Pointer for a ship's log register, two to a register, 1,200 a year.

It sits on a brass arbor tip of 3.02 mm, which rises 1.9 mm above a shoulder 3.95 mm across. The register has no dial. The pointer must stay inside a circle 28 mm in diameter, centred on the arbor, and show clearly which way it points.

It has to be pushed on at zero by hand, hold by itself against shaking and spray, and come off again without damage when the register's top plate is lifted off. The arbor turns once a mile at the fastest, so there is no load beyond the pointer's own weight. There is no glass: salt air reaches it, and so do fingers.

The grip is the whole problem. A closed eye would be loose or overstretched with an error of a few hundredths, so I slit it. The slit is 1 mm wide and runs from the eye out through the tail. The two halves of the tail open like a clip, by 0.02 mm on this arbor, and spring back when the hand is pulled off.

That needs a springy metal that stands salt air: phosphor bronze sheet, 1.52 mm thick. It is stout enough for fingers, and the tip still shows 0.4 mm above it. The outline is laser cut and the eye reamed to 3.00 mm.

The hand is 6.4 mm wide at the eye, which leaves 1.7 mm of metal on each side. The pointing end is 8.5 mm long and tapers to 1.4 mm. The tail is 12 mm long, blunt and split, so the two look different. It sweeps about 24 mm, inside the 28 mm circle.

CAD program (CadQuery, mm):

```python
"""Hand. Points along +Y; the slit lets the eye spring onto the arbor."""

import math

import cadquery as cq

TIP_D = 3
HAND_T = 1.52
HAND_W, HAND_TIP, HAND_TIP_W, HAND_TAIL, HAND_SLIT = 6.4, 8.5, 1.4, 12, 1
eye = TIP_D

prong = (HAND_W - HAND_SLIT) / 2


def shoulder(angle):
    """Point on the shoulder arc, angle in degrees from its start."""
    a = math.radians(angle)
    return (HAND_W * math.cos(a) - HAND_W / 2, HAND_W * math.sin(a))


result = (
    cq.Workplane("XY")
    .moveTo(0, 0)
    .lineTo(HAND_SLIT / 2, 0)
    .lineTo(HAND_SLIT / 2, prong / 2 - HAND_TAIL)
    .threePointArc(
        ((HAND_SLIT + prong) / 2, -HAND_TAIL),
        (HAND_W / 2, prong / 2 - HAND_TAIL),
    )
    .lineTo(HAND_W / 2, 0)
    .threePointArc(shoulder(16), shoulder(32))
    .tangentArcPoint((HAND_TIP_W / 2, HAND_TIP - HAND_TIP_W / 2), relative=False)
    .radiusArc((0, HAND_TIP), -HAND_TIP_W / 2)
    .mirrorY()
    .extrude(HAND_T)
    .faces(">Z")
    .workplane(origin=(0, 0, 0))
    .hole(eye)
)
```
